Design the front closure of a Ø4 inductive sensor head. The coil looks at its steel target through this part, which also serves as the pot for a first fill of resin. The sensing face is the datum, and distances run back from it.

- Steel tube behind it: outside Ø4, bore 3.6, front end at 0.4. The part closes this end for good and must pass a 4 mm clamp bore.
- Ferrite core: Ø2.95 x 1.3, its front poles level with the tube's front end.
- Circuit board: starts at 1.7, 3 wide and 0.4 thick. It needs a round passage of Ø3.03 and must be guided over at least 2 mm.
- The field, at 1.26 MHz, must pass the face without loss.
- Coolant and chips reach the face; nothing strikes it.
- Yearly need: 50,000.

The field has to pass, so the face can't be metal. PBT-GF30 takes up little water and keeps its size in coolant.

The core's poles must lie at 0.4, which makes the floor 0.4 thick. The rim is also 0.4, Ø3.9, and seats on the tube's end without standing out past it.

A 3.1 bore leaves 0.075 round the core and just under 0.04 at the board's corners, so it centres both. The skirt ends at 4, which guides the board over 2.3 mm. Outside it is Ø3.55, for a thin glue line, and its last 0.3 tapers to Ø3.4 to enter the tube.

The part is injection moulded with a straight pull. The skirt's wall is only 0.225 and the floor 0.4, thinner than our moulder can fill, so face, rim and skirt are moulded thicker and skimmed. The bore and the core's seat stay as moulded.

The part in build123d (millimetres):

```python
"""Face cap."""

from build123d import *

RIM_D = 3.9
CAP_RIM = 0.4
BORE = 3.6
SKIRT_D, NOSE_D, NOSE_L = BORE - 0.05, BORE - 0.2, 0.3  # the skirt leaves a glue line and tapers to enter
CAP_L, CAP_BORE = 4, 3.1  # the skirt guides core and board
CAP_FLOOR = CAP_RIM  # the barrel shields the core right up to its pole faces, for flush mounting
UP, DOWN = (Align.CENTER, Align.CENTER, Align.MIN), (Align.CENTER, Align.CENTER, Align.MAX)

with BuildPart() as cap:
    Cylinder(RIM_D / 2, CAP_RIM, align=UP)
    Cylinder(SKIRT_D / 2, CAP_L - NOSE_L, align=UP)
    with Locations((0, 0, CAP_L)):
        Cone(SKIRT_D / 2, NOSE_D / 2, NOSE_L, align=DOWN)
        Hole(CAP_BORE / 2, CAP_L - CAP_FLOOR)

result = cap.part
```
